- Road wheel of a 200 kg robot that steers by skidding.
- Datum: the hub's outer face, at 0 mm, outward positive.
- Hub: flange 104 mm, pilot 49.95 mm and 3 mm long, four M10 bolts on an 84 mm circle with 20 mm washers.
- Tyre: solid rubber, 400 mm outside, from -25 to +20 mm, cured onto the wheel in a mould. It must not creep sideways or peel off in skid turns.
- Room: a neighbouring tyre runs at +30 mm, and a gear case at -30 mm. The case has bosses that reach -17 mm within 33 mm of the axle, and -27 mm between 100 and 150 mm from it.
- Loads: 850 N upward at a kerb, 160 N m of drive torque, and about 220 N sideways at the ground in a turn.
- Mud and water must not collect in it.
- 800 a year.

At 800 a year a permanent die is justified, and gravity casting in A356 gives a sound wheel with its openings already formed. The centre is then turned, the feeders are cut from the rim and turned flush, and the four bolt holes are drilled.

The middle is a flat disc 6 mm thick for the bolts, with a 50 mm bore on the hub's pilot. Outside it the metal rises to a ring and falls back as a cone to the rim. The cone is stiffer against the sideways load of a skid turn than a flat disc of the same thickness. It is about 5.5 mm thick, close to the disc, so these two cool evenly. The rim does not cool with them: where cone, rim and rib meet, the metal is about 19 mm thick. It freezes last, behind thinner metal, and would shrink porous just where the cone carries the rim. The die must therefore have feeders on the rim's flare, directly over this thick ring.

Six oval windows, about 33 × 86 mm, let mud out and leave spokes about 36 mm wide. They widen toward the face by 3° a side, for the die. On the rim a tapered rib rises to 359 mm inside the rubber. It holds the tyre sideways even if the bond starts to fail.

The part in FreeCAD (millimetres):

```python
"""Wheel."""

import FreeCAD as App
import Part
from FreeCAD import Vector
from math import cos, radians, sin, tan


def ring(d, count, start=0):
    """Points evenly spaced on a pitch circle."""
    return [(d / 2 * cos(radians(start + k * 360 / count)), d / 2 * sin(radians(start + k * 360 / count))) for k in range(count)]


CLEAR = {3: 3.4, 4: 4.5, 5: 5.5, 6: 6.6, 8: 9, 10: 11}
TYRE_W = 45
RIM_D = 303
RIB_D, RIB_FOOT, RIB_TIP = 359, 9, 6  # a rib on the rim keys the tyre against skid turns
TYRE_BACK, DISC_T, WHEEL_PILOT, RIM_STEP = -25, 6, 50, (274, -11.5)
WHEEL_BOLTS = ring(84, 4)
WINDOWS, WINDOW_R, WINDOW_L, WINDOW_W, WINDOW_CLOCK, DIE_DRAFT = 6, 113, 86, 33, 14, 3


def turned(*points):
    """Half section of a round piece, from diameters and heights. A third number chamfers that edge, or rounds it if negative."""
    corners = [Vector(p[0] / 2, 0, p[1]) for p in points]
    starts, ends, edges = [], [], []
    for i, p in enumerate(points):
        corner = start = end = corners[i]
        size = p[2] if len(p) == 3 else 0
        if size:
            to_last = (corners[i - 1] - corner).normalize()
            to_next = (corners[(i + 1) % len(corners)] - corner).normalize()
            half = to_last.getAngle(to_next) / 2
            setback = size if size > 0 else -size / tan(half)
            start, end = corner + to_last * setback, corner + to_next * setback
        if ends:
            edges.append(Part.LineSegment(ends[-1], start).toShape())
        if size > 0:
            edges.append(Part.LineSegment(start, end).toShape())
        elif size < 0:
            inward = (to_last + to_next).normalize()
            middle = corner + inward * (-size / sin(half) + size)
            edges.append(Part.Arc(start, middle, end).toShape())
        starts.append(start)
        ends.append(end)
    edges.append(Part.LineSegment(ends[-1], starts[0]).toShape())
    return Part.Face(Part.Wire(edges))


def holes(z, points, d, depth):
    return [Part.makeCylinder(d / 2, depth, Vector(x, y, z - depth)) for x, y in points]


def tyre_seat():
    """The rim's outside from its face to its back; it is drafted from the middle."""
    middle, crown = TYRE_BACK + TYRE_W / 2, RIM_D + TYRE_W * tan(radians(2))
    half = [(RIM_D, TYRE_W / 2), (crown, RIB_FOOT / 2, 2), (RIB_D, RIB_TIP / 2, 1)]
    return [(d, middle + side * z, *rest) for side in (1, -1) for d, z, *rest in half[::side]]


def wheel_section():
    """Flat centre, raised crown, conical dish and flared rim."""
    back, lip = TYRE_BACK, TYRE_BACK + TYRE_W
    return turned((WHEEL_PILOT, 0, 0.5), (WHEEL_PILOT, DISC_T), (148, DISC_T, -4), (172, 18, -16), (268, -4, -3), (278, 12, -12), (295, lip + 1, -2),
                  (RIM_D - 2, lip + 1), *tyre_seat(), (291, back, -2), (288, RIM_STEP[1], -4), (*RIM_STEP, -4), (174, 11.5, -10), (150, 0, -8))


def wheel_windows():
    """They widen toward the face by the die's draft."""
    outlines = []
    for z in (TYRE_BACK, TYRE_BACK + TYRE_W):
        across = WINDOW_W / 2 + z * tan(radians(DIE_DRAFT))
        along = WINDOW_L / 2 + z * tan(radians(DIE_DRAFT))
        ellipse = Part.Ellipse(Vector(WINDOW_R, along, z), Vector(WINDOW_R - across, 0, z), Vector(WINDOW_R, 0, z))
        outlines.append(Part.Wire([ellipse.toShape()]))
    window = Part.makeLoft(outlines, True, True)
    return [window.rotated(Vector(0, 0, 0), Vector(0, 0, 1), WINDOW_CLOCK + k * 360 / WINDOWS) for k in range(WINDOWS)]


wheel = wheel_section().revolve(Vector(0, 0, 0), Vector(0, 0, 1), 360)
wheel = wheel.cut(wheel_windows())
wheel = wheel.cut(holes(DISC_T, WHEEL_BOLTS, CLEAR[10], DISC_T))

result = wheel.removeSplitter()
Part.show(result)
```
